This upright partition separates a cupboard on its left from three drawers on its right, which slide along it. Heights are from the floor and depths from the back of the stile that it stands behind. The stile has 8 mm dowels at heights 201 and 601; rear rails, 18 mm thick from depth 268, lie at 60 to 100 and 692 to 732, each with an 8 mm dowel at depth 277; the cabinet's back lies at depth 286, with screws into this board at heights 301 and 501, and the cabinet's top at 732. On the right come three runners 25 mm high, with tops at 100, 309 and 518 and screws at depths 44 and 224, and a stop batten dowelled at depth 277, heights 201 and 601; on the left, 5 mm shelf pins at height 389.5, depths 10 and 256. A runner carries about 40 N and the shelf brings 75 N; keep 50 mm clear of the floor, at 30 to 70% humidity. Make 2,000 a year.

A solid board 286 mm deep could swell by about 4 mm and push the back off, so I use oak-veneered MDF, which stays put. It is 18 mm thick. That leaves 5 mm beside each 8 mm edge dowel, and the runner screws can have pilots 14.5 mm deep without showing in the cupboard.

The board runs from 70 to 732 mm high, so it backs the lowest runner and bears the top. Its rear corners are notched 18 mm deep around the rear rails, and its rear edge meets the back, with two pilots for screws. A router can't cut a sharp inside corner, so each notch has a relief of 4 mm radius there, and the square rails seat fully.

Dowel holes are 20 mm deep in the edges and 12 mm in the face. The pin holes are 9.5 mm deep.

The model, in FreeCAD:

```python
"""Divider. Origin on the floor, midway between front and rear rails."""

import FreeCAD as App
import Part
from FreeCAD import Vector

DEPTH = 350
HEIGHT = 750
BOARD = 18
OVERHANG = 20
POST, LEG, RAIL = 40, 70, 30
STILE = 25  # centre stile and drawer rails
REAR_RAIL = 40
THIN = 4
REAR = DEPTH - OVERHANG
CEILING = HEIGHT - BOARD
SILL, HEAD = LEG + RAIL, CEILING - RAIL
MID = (SILL + HEAD) / 2
BAY_H = HEAD - SILL
PITCH = (BAY_H + STILE) / 3
LEVELS = [SILL + i * PITCH for i in range(3)]  # what the drawers slide on
SPAN = REAR - THIN - BOARD - POST  # between front and rear rails
SPAN_Y = POST + SPAN / 2
REAR_RAIL_Y = REAR - THIN - BOARD / 2
REAR_RAIL_Z = [SILL - REAR_RAIL, CEILING - REAR_RAIL]
RELIEF = 4  # radius in the corners of the divider's notches
DOWEL_FACE, DOWEL_EDGE = (8, 12), (8, 20)
PIN_HOLE = (5, 9.5)
PILOT = (2.5, 14.5)
STILE_DOWELS = (MID - 200, MID + 200)  # also in the closing stops
PIN_Y = POST + 10
PIN_Z = MID - BOARD / 2 - PIN_HOLE[0] / 2
POST_FIX_Y = POST + SPAN - 12  # shelf pin at the rear
BACK_ON_DIVIDER = (MID - 100, MID + 100)
RUNNER_SCREWS = (-90, 90)


def bore(points, direction, hole):
    """Holes into a face, whose direction points into the board."""
    return [Part.makeCylinder(hole[0] / 2, hole[1], p, direction) for p in points]


rear = SPAN / 2 + BOARD
rail_y = REAR_RAIL_Y - SPAN_Y
right = BOARD / 2
left = -BOARD / 2


def line(points):
    """Straight run of the outline, on the left face."""
    return Part.makePolygon([Vector(left, y, z) for y, z in points]).Edges


def relief(z):
    """Half round in a notch corner, upwards from z."""
    return Part.Arc(
        Vector(left, SPAN / 2, z),
        Vector(left, SPAN / 2 - RELIEF, z + RELIEF),
        Vector(left, SPAN / 2, z + 2 * RELIEF),
    ).toShape()


outline = Part.Wire(
    line([(-SPAN / 2, LEG), (SPAN / 2, LEG), (SPAN / 2, SILL - 2 * RELIEF)])
    + [relief(SILL - 2 * RELIEF)]
    + line(
        [
            (SPAN / 2, SILL),  # notches for the rear rails
            (rear, SILL),
            (rear, REAR_RAIL_Z[1]),
            (SPAN / 2, REAR_RAIL_Z[1]),
        ]
    )
    + [relief(REAR_RAIL_Z[1])]
    + line(
        [
            (SPAN / 2, REAR_RAIL_Z[1] + 2 * RELIEF),
            (SPAN / 2, CEILING),
            (-SPAN / 2, CEILING),
            (-SPAN / 2, LEG),
        ]
    )
)
divider = Part.Face(outline).extrude(Vector(BOARD, 0, 0))

holes = (
    bore([Vector(0, rail_y, SILL)], Vector(0, 0, 1), DOWEL_EDGE)
    + bore([Vector(0, rail_y, REAR_RAIL_Z[1])], Vector(0, 0, -1), DOWEL_EDGE)
    + bore([Vector(0, -SPAN / 2, z) for z in STILE_DOWELS], Vector(0, 1, 0), DOWEL_EDGE)
    + bore([Vector(0, rear, z) for z in BACK_ON_DIVIDER], Vector(0, -1, 0), PILOT)
    + bore(
        [Vector(right, y, z - STILE / 2) for y in RUNNER_SCREWS for z in LEVELS],
        Vector(-1, 0, 0),
        PILOT,
    )
    + bore([Vector(right, rail_y, z) for z in STILE_DOWELS], Vector(-1, 0, 0), DOWEL_FACE)
    + bore(
        [Vector(left, y - SPAN_Y, PIN_Z) for y in (PIN_Y, POST_FIX_Y)],
        Vector(1, 0, 0),
        PIN_HOLE,
    )
)
divider = divider.cut(holes)

result = divider
Part.show(result)
```
